- Keeps two 60 kg batteries from rattling in the steel tray of a floor scrubber. The same part serves in four places: two in front, one behind, one between the lids and a clamp bar.
- Gaps to fill: 8.0 mm in front and behind, 6.5 mm under the bar.
- Smallest faces to sit on: the rear flange, flat over 224 × 38 mm, and the bar, 36 mm wide.
- The bar crosses the joint between the two batteries, and the part must press on both lids.
- At one front place two nuts stand out of the tray, 164 mm apart, 11 mm across and 4 mm high.
- Braking at 0.5 g pushes both batteries forward, 590 N in all.
- Acid mist, damp, 5 to 40 °C.
- 1,600 a year.

Four places and one part: the tightest limits set its size. A strip 36 mm wide matches the bar and fits the rear flange, and 200 mm of length stays inside the flange's 224. Under the bar it covers about 18 mm of each lid.

At 8 mm thick it just fills the gaps in front and behind. Under the bar it is squeezed by 1.5 mm, so it stays tight there as it settles.

Two 14 mm holes, 164 mm apart, clear the nuts. The other three places don't need them, but one shape means one die and no mix-ups. With the holes, two front strips offer 13,800 mm², so braking adds only 0.04 MPa.

EPDM resists dilute acid and ageing. A flat part like this is cut from sheet on a steel-rule die, which costs little; a mould would bring nothing. The corners have a 4 mm radius.

CAD program (OpenSCAD, mm):

```openscad
// Battery buffer. Its holes clear the nuts of the screws in the tray's front.

$fn = 96;

WALL_SCREWS = [82, 632];
BUFFER = [200, 36, 8];

length = BUFFER[0];
width = BUFFER[1];
thickness = BUFFER[2];
corner_radius = 4;
hole_radius = 7;
eps = 0.01;

difference() {
    linear_extrude(thickness)
        offset(r = corner_radius)
            square([length - 2 * corner_radius, width - 2 * corner_radius], center = true);

    for (x = [-WALL_SCREWS[0], WALL_SCREWS[0]])
        translate([x, 0, -eps])
            cylinder(r = hole_radius, h = thickness + 2 * eps);
}
```
